Turned by a knob with up to 1.5 N m, this screw drives a valve stem 3 mm up and down, pushing with 540 N. Distances are from the floor of the stem's T-slot, at mid-stroke: the slot is 11.5 mm wide and 2.7 mm high, its lips are 2.3 mm thick and 8.5 mm apart; a fixed PVDF sleeve with an M12 × 1 thread occupies 9.5 to 21.5 mm, and opening must stop against its underside after 1.5 mm. The knob's square socket, 8.7 mm across flats with corners cut to 10.7 mm diameter, sits on the spindle's end at 33 mm and is 8 mm deep, and its M4 screw reaches 8.3 mm into the spindle; the stem is PVDF too, the spindle enters between two legs 18 mm apart, and a year's need is 5,000.

Both neighbours that it rubs on are PVDF, so I choose PEEK, an unlike and stronger plastic, turned and threaded from rod with the square milled after.

The head is 11 mm across and domed by 0.35 mm, so it pushes near the axis and adds little friction. An 8 mm waist passes the slot's lips. Above it a 15.5 mm collar ends at 8 mm, which leaves 1.5 mm to the sleeve: that is the opening stop, and it fits between the legs.

A 2 mm relief lets the thread run out. The thread then reaches 24.5 mm, so at least 10 mm stays engaged when open. The square is 8.5 mm across flats. Taken as a round tube of 8.5 mm with the 4 mm hole, it sees 13 MPa of shear at 1.5 N m, far below the 55 or so at which PEEK yields in shear (0.58 of its tensile yield of about 95). The screw hole is 10 mm deep.

The model, in CadQuery:

```python
"""Spindle."""

import math

import cadquery as cq

WALL = 3
SCREW_D = 4
HEAD_D, HEAD_H, HEAD_DOME, WAIST_D, WAIST_H = 11, 2.5, 0.35, 8, 3
STOP_D, STOP_H, RELIEF_W = 15.5, 2.5, 2  # the collar that stops opening
DRIVE_D = 12
SHOULDER_H = 24.5
DRIVE_START = HEAD_H + WAIST_H + STOP_H + RELIEF_W
TANG_D, TANG_AF, TANG_L, TANG_HOLE_L = 10.5, 8.5, 8.5, 10

head, waist, stop, drive, tang = HEAD_D / 2, WAIST_D / 2, STOP_D / 2, DRIVE_D / 2, TANG_D / 2
collar, top = HEAD_H + WAIST_H, SHOULDER_H + TANG_L
dome_r = (head**2 + HEAD_DOME**2) / (2 * HEAD_DOME)
dome_a = math.atan2(HEAD_DOME, head)  # half the angle of the dome's arc

spindle = (
    cq.Workplane("XZ")
    # the domed head pushes on the axis, with little friction
    .moveTo(0, 0)
    .threePointArc((dome_r * math.sin(dome_a), dome_r * (1 - math.cos(dome_a))), (head, HEAD_DOME))
    .lineTo(head, HEAD_H)
    .lineTo(waist, HEAD_H)
    .lineTo(waist, collar)
    .lineTo(stop, collar)
    .lineTo(stop, collar + STOP_H)
    .lineTo(tang, collar + STOP_H)
    .lineTo(tang, DRIVE_START)
    .lineTo(drive, DRIVE_START)
    .lineTo(drive, SHOULDER_H - drive + tang)
    .lineTo(tang, SHOULDER_H)
    .lineTo(tang, top - 0.5)
    .lineTo(tang - 0.5, top)
    .lineTo(0, top)
    .close()
    .revolve(360, (0, 0, 0), (0, 1, 0))
)
spindle = spindle.faces(">Z").workplane(origin=(0, 0, top)).hole(SCREW_D, TANG_HOLE_L)

# the square of the tang
flats = (
    cq.Workplane("XY", origin=(0, 0, SHOULDER_H))
    .rect(TANG_AF + 2 * WALL, TANG_AF + 2 * WALL)
    .rect(TANG_AF, TANG_AF)
    .extrude(TANG_L)
)

result = spindle.cut(flats)
```
